The return filter of a hydraulic tank hangs through the tank's top, and this part is its seat.

- The tank's top is 5 mm steel sheet, with a hole of 112 mm.
- The filter's body is 110 mm in diameter. Its head has a flange 200 mm across and 15 thick, with a flat seal underneath.
- Two M8 × 25 bolts hold the head, each 85 mm from the middle, on opposite sides.
- The filter weighs 7 kg, and the element is changed regularly.
- Bolts must not open a way into the oil, and no dirt may fall in through a thread.
- One per tank, 40 a year.

A 5 mm sheet is too thin to hold an M8 thread that is opened at every filter change, and a hole through it would leak. So the threads go into a separate ring, welded on top of the tank.

The ring is laser-cut from S355, 15 mm thick. The bolts pass 15 mm of filter flange and use 10 mm of thread, so they end 5 mm above the sheet. The threads run right through the ring, and the tank's top covers them from below. That alone doesn't seal them: oil could creep from the bore between ring and sheet, and up past the bolts. So the ring must be welded to the sheet all round its bore as well as all round its outside. The weld in the bore is dressed flush, for the filter's body has only 1 mm of room there on each side.

Its bore is 112 mm, the same as the hole in the tank. Outside it is 210 mm, so the filter's 200 mm flange and its seal rest fully on it, with 5 mm to spare all round. Two tapped M8 holes are the only other features.

The part in OpenSCAD (millimetres):

```openscad
// Filter flange.

$fn = 192;

FILTER_D = 112;
TANK_BOLT_Y = 85;
FOOT_T = 15;
eps = 0.01;

module bearing_ring(bore, outside, width) {
    linear_extrude(width)
        difference() {
            circle(d = outside);
            circle(d = bore);
        }
}

difference() {
    bearing_ring(FILTER_D, 2 * TANK_BOLT_Y + 40, FOOT_T);
    for (y = [-TANK_BOLT_Y, TANK_BOLT_Y])
        translate([0, y, -eps])
            cylinder(d = 8, h = FOOT_T + 2 * eps);
}
```
